A guard inside a ring of brittle magnets. The ring is slid on and off over a thin steel can, and strong pull drags it sideways. Positions start at a step in the end cap.

- Cap: 18.5 bore from 0 to 3.2. A bearing's outer ring, Ø18, ends 0.3 below the step.
- Magnet ring: from 3.2 to 24.2, with a bore of 18 in its steel and magnet faces 7.05 from the axis.
- Spacer: 14.10 bore, from 24.2 to 24.8. Beyond it a fixed bearing ring begins at 25.2.
- Can: Ø13, non-magnetic, 0.5 wall, not to be scored. It stands still while this part turns round it.
- The magnetic gap should be as small as possible.
- Baked at 250 °C.
- 300 a year.

Only 0.55 mm lies between can and magnets. I use 0.2 for the running gap, 0.32 for the wall and 0.03 for clearance under the magnets, which makes the tube 13.4 inside and 14.04 outside.

Brass suits all three demands: the field passes through it, it slides on the steel can without scoring it, and it can be turned this thin. The outside is roughed while the bar is solid, then the bore is cut, then the wall is finished in one pass toward the collet.

A foot of Ø18.46, 3.1 long, centres the tube in the cap. The magnet ring's smaller bore traps it with 0.1 of play, so no glue or screw is needed. The foot also stops the bearing's outer ring from creeping out of its seat. The far end sits in the spacer and stops 0.4 short of the fixed ring.

The model, in OpenSCAD:

```openscad
// Liner. Rides over the can as the magnet ring goes on and off, so that the brittle magnets touch nothing.
// The step in the cap, from which positions start, is at Z = 5.8 here; the foot stands on it.

$fn = 96;
eps = 0.01;

SLIP = 0.02;  // sliding fits
END_PLAY = 0.1;
THIMBLE_BEARING_Z = 31;
CAN_D = 13;
RUN_GAP = 0.2;
STUB_Z = 5.8;
MAGNET_Z = 9;
OUTER_R = 7.05;
CAP_BORE = 18.5;
RELIEF = 0.4;
LINER_BORE = CAN_D + 2 * RUN_GAP;
LINER_D = 2 * OUTER_R - 3 * SLIP;
LINER_TOP = THIMBLE_BEARING_Z - RELIEF;
LINER_FOOT_D = CAP_BORE - 2 * SLIP;
LINER_FOOT_Z = MAGNET_Z - END_PLAY;

module liner() {
    translate([0, 0, STUB_Z])
        difference() {
            union() {
                cylinder(d = LINER_FOOT_D, h = LINER_FOOT_Z - STUB_Z);
                cylinder(d = LINER_D, h = LINER_TOP - STUB_Z);
            }
            translate([0, 0, -eps])
                cylinder(d = LINER_BORE, h = LINER_TOP - STUB_Z + 2 * eps);
        }
}

liner();
```
